The pivot carries a set of pressure levers beside a 2 mm steel side plate that has a 6.1 mm hole. From the plate's outer face, the set occupies 3.0 to 24.0 mm with a bore of 6.1 mm, chamfered 0.3 mm at both ends, and a fixed bracket eye of 6.1 mm bore, 2 mm thick, follows at 24.3 mm. The levers swing about 10 degrees and load the pivot with up to 356 N across, centred 24 mm from the plate; set and eye are slid on from the free end. At two per product, 12,000 are needed a year.

The load acts almost at the bracket's eye. If that eye did not bear, the pivot would bend at 356 × 21.2 / 21 mm³, about 360 MPa, so it must reach right through the eye. It is 27.3 mm long: 26.3 mm to the eye's far face and a 1 mm point that leads set and eye on. With the eye bearing, bending falls to an estimated 60 to 120 MPa, depending on how far the eye yields; this is to be tested.

I head it from 6 mm C10C wire with one upset collar. The collar is 14 mm wide to spread what moment remains over the thin plate. It is 2.8 mm high, which leaves 0.2 mm beside the lever set. A 0.5 mm fillet eases the corner between collar and shank.

The 6 mm tail is staked behind the plate to an 8.5 mm head. The surface is nickel plated.

The model, in CadQuery:

```python
"""Lever pivot."""

import cadquery as cq

PLATE_T = 2
HALF_GAP = 180
PLATE_OUT = HALF_GAP + PLATE_T
PIVOT_COLLAR_D = 14
PIVOT_D = 6
PIVOT_ROOT_R = 0.5
PIVOT_POINT = 1  # it leads the lever set's sleeve and the bracket's eye on
END_CHAMFER = 0.5
BIG_TAIL = (6, 8.5, 0.7)  # d, head_d, head_h
LEVER_Y = 195.5
LEVER_W = 21
EYE_PLAY = 0.3  # beside the lever
SIDE_PLAY = 0.2
PIVOT_COLLAR_H = LEVER_Y - LEVER_W / 2 - PLATE_OUT - SIDE_PLAY
EYE_Y = LEVER_Y + LEVER_W / 2 + EYE_PLAY - PLATE_OUT
PIVOT_L = EYE_Y + PLATE_T + PIVOT_POINT


def turned(profile):
    """A round piece from its half section (radius, z)."""
    return cq.Workplane("XZ").polyline(profile).close().revolve(360, (0, 0), (0, 1))


def chamfered_end(d, z, c=END_CHAMFER):
    return [(d / 2, z - c), (d / 2 - c, z), (0, z)]


def staked(tail, blank=False):
    """The tail that passes the plate below z = 0: with its hollow head as staked, or as it is made."""
    d, head_d, head_h = tail
    r = d / 2
    z = -PLATE_T - head_h * ((head_d / d) ** 2 if blank else 1)
    hollow = [(0, z + r / 2), (0.45 * r, z + 0.4 * r), (0.6 * r, z)]
    if blank:
        return [*hollow, (r - 0.3, z), (r, z + 0.3), (r, 0)]
    return [*hollow, (head_d / 2 - 0.2, z), (head_d / 2, z + 0.2), (head_d / 2, -PLATE_T), (r, -PLATE_T), (r, 0)]


def collar(d, h, next_d):
    return [(d / 2, 0), (d / 2, h - 0.3), (d / 2 - 0.3, h), (next_d / 2, h)]


PIVOT_PROFILE = [*collar(PIVOT_COLLAR_D, PIVOT_COLLAR_H, PIVOT_D), *chamfered_end(PIVOT_D, PIVOT_L, PIVOT_POINT)]
blank = False

pivot = turned(staked(BIG_TAIL, blank) + PIVOT_PROFILE)
on_collar = pivot.edges("%CIRCLE").filter(lambda e: abs(e.Center().z - PIVOT_COLLAR_H) < 0.1)
result = on_collar.sort(lambda e: e.radius())[0].fillet(PIVOT_ROOT_R)
```
